A small sliding catch holds each arm of a folding drone open or folded, against about 0.023 N m of rotor torque and air drag. Measured from the hinge axis, it slides radially in the arm, in a trough 2.8 mm wide out to 5.6 mm and 3.8 mm wide beyond, with 3.6 mm of height; a spring of 3.4 mm diameter pushes it inward with 15 N from 8.5 mm out, and it bears on a fixed plastic stub of 7 mm diameter with two rounded notches, 0.9 mm deep, whose flanks lie 35° off the tangent and which sit 5° past the arm's stops. It must ride out onto the stub's rim and back at every fold, dry and without care, and must not fall out when the arm is off the drone; four arms on each of 100,000 drones make 400,000 a year.

The catch rubs on a plastic stub under 15 N without grease, so I choose acetal, which slides well and wears little. It is moulded, parted at its top face.

The nose is a rounded vee with a 1.5 mm radius and 35° flanks, to match the notches. Because each notch lies past its stop, the nose rests on a flank and keeps pressing the arm home, with about 15 N x (3.3 x tan 35° + 1.1) mm = 0.05 N m. That is twice the load, before friction helps.

At the stop the nose's tip is 2.9 mm from the axis, so it moves out 0.6 mm to reach the rim.

The nose is 2.6 mm wide and the body 3.6 mm, each with 0.2 mm of play in the trough. The shoulder between them, 5.9 mm out, meets the trough's step after 0.3 mm and keeps the catch in a loose arm. The body is 3.4 mm high, so the whole spring bears on its end.

The part in CadQuery (millimetres):

```python
"""Detent. About the hinge axis, as it sits in its notch."""

import math
import cadquery as cq

DRAFT = 0.6  # degrees, on all sides
JOURNAL_D = 7
DETENT_LIFT, DETENT_RAMP, DETENT_R = 0.6, 35, 1.5
DETENT_NOSE_W, DETENT_W, DETENT_H, DETENT_SHOULDER, DETENT_END = 2.6, 3.6, 3.4, 5.9, 8.5


def slope(angle):
    return math.tan(math.radians(angle))


def outline(z):
    """The plan's wire at height z: a rounded vee, then the shoulders. It has its size at half the height."""
    grow = (z - DETENT_H / 2) * slope(DRAFT)
    nose, half = DETENT_NOSE_W / 2 + grow, DETENT_W / 2 + grow
    shoulder, end = DETENT_SHOULDER - grow, DETENT_END + grow

    ramp = math.radians(DETENT_RAMP)
    r = DETENT_R + grow
    center = JOURNAL_D / 2 - DETENT_LIFT + DETENT_R
    x, y = center - r * math.cos(ramp), r * math.sin(ramp)  # where the round meets the ramp
    ramp_end = x + (nose - y) * slope(DETENT_RAMP)

    return (
        cq.Workplane("XY", origin=(0, 0, z))
        .moveTo(x, -y)
        .threePointArc((center - r, 0), (x, y))
        .lineTo(ramp_end, nose)
        .lineTo(shoulder, nose)
        .lineTo(shoulder, half)
        .lineTo(end, half)
        .lineTo(end, -half)
        .lineTo(shoulder, -half)
        .lineTo(shoulder, -nose)
        .lineTo(ramp_end, -nose)
        .close()
        .val()
    )


detent = cq.Solid.makeLoft([outline(DETENT_H), outline(0)], True)

result = cq.Workplane(obj=detent)
```
